A regulator's 0.15 mm steel diaphragm is sealed at its rim by a ring nut. This loose ring goes between nut and foil, so that tightening can't drag the foil round.

- Datum is the foil's top face. The foil is 55.4 mm across, with a wave 0.65 mm high between diameters 35 and 49. Its centre moves 0.3 mm up and 0.75 mm down.
- Below the foil, the body's sealing bead is flat from 54 to 54.4 mm. Ring and foil must be centred on the body's 55.8 mm spigot; its shoulder lies 2.15 mm below datum.
- The nut's greased shoulder, bored 43 mm, presses 7 mm above datum with 15 kN. Its M60 x 1.5 thread has a 58.4 mm core.
- A brass spring plate, 36.6 mm across, slides inside. Its 47 mm collar has its underside 4.7 mm up and must stop after 0.75 mm down, under 1,224 N.
- Gas leaking past the foil's rim must get inwards above the ring's stop.
- Dry side, -20 to +65 °C; 3,000 needed yearly.

The ring is outside the gas, so it is turned from free-cutting 303 and passivated.

Its underside is flat over the bead. From 54 mm inwards to 49 mm it rises on a 90 mm radius, so the lifting foil rolls against a curve and not an edge. Further in, the roof is 1.3 mm above the foil. The wave at full lift reaches at most 0.95.

A skirt bored 55.9 mm centres the ring on the spigot and surrounds the foil. It is 1.8 mm deep and stays 0.35 mm off the body's shoulder, so all the clamping force goes to the bead. The nut presses on about 790 mm², at 19 MPa.

Nothing keys the ring. The nut rubs it at a mean radius of 26 mm and the foil holds it at 27 mm, so it stays still only because the nut's shoulder is greased and the foil is dry. No grease may get under the ring.

The 37 mm bore guides the spring plate. A 47.6 mm recess leaves a ledge 3.95 mm above the foil, which stops the collar after 0.75 mm. The ledge is 2.65 mm thick; with 1,224 N at its inner edge, 5.3 mm from the root, it bends at about 37 MPa.

Two 1.6 mm cross holes above the ledge let a rim leak inwards.

The model, in OpenSCAD:

```openscad
// Clamp ring. Its skirt centres it and the foil on the body.

$fn = 96;

EDGE = 0.4;
LAND_D = 54;
REGISTER_D = 55.8;
STROKE = 0.75;
OVERLIFT = 0.3;
WAVE_OUT = 49;
CLAMP_CROWN = 90;
CLAMP_D = 58;
CLAMP_H = 7;
CLAMP_ROOM = 1.3;
CLAMP_GUIDE = 37;
CLAMP_RECESS = 47.6;
CLAMP_SKIRT = 1.8;
CLAMP_PLAY = 0.1;
// lead a leak at the diaphragm's rim inwards, above the ledge
LEAK_D = 1.6;
LEAK_Z = 5;
COLLAR_T = 2;
PLATE_H = CLAMP_H - OVERLIFT;

eps = 0.01;
crown_steps = 8;

// How far an arc leaves its tangent over that run.
function sag(radius, run) = radius - sqrt(pow(radius, 2) - pow(run, 2));

land = LAND_D / 2;
r = WAVE_OUT / 2;
skirt = REGISTER_D + CLAMP_PLAY;
recess_z = PLATE_H - COLLAR_T - STROKE;

module profile() {
    crown = [
        for (i = [0 : crown_steps])
            let (run = (land - r) * i / crown_steps)
            [land - run, sag(CLAMP_CROWN, run)]
    ];
    polygon(concat(crown, [
        [r - EDGE, CLAMP_ROOM],
        [CLAMP_GUIDE / 2 + EDGE, CLAMP_ROOM],
        [CLAMP_GUIDE / 2, CLAMP_ROOM + EDGE],
        [CLAMP_GUIDE / 2, recess_z],
        [CLAMP_RECESS / 2, recess_z],
        [CLAMP_RECESS / 2, CLAMP_H],
        [CLAMP_D / 2 - EDGE, CLAMP_H],
        [CLAMP_D / 2, CLAMP_H - EDGE],
        [CLAMP_D / 2, -CLAMP_SKIRT],
        [skirt / 2 + EDGE, -CLAMP_SKIRT],
        [skirt / 2, -CLAMP_SKIRT + EDGE],
        [skirt / 2, 0]
    ]));
}

difference() {
    rotate_extrude($fn = 192)
        profile();
    translate([0, 0, LEAK_Z])
        rotate([90, 0, 0])
            cylinder(d = LEAK_D, h = CLAMP_D + 2 * eps, center = true);
}
```
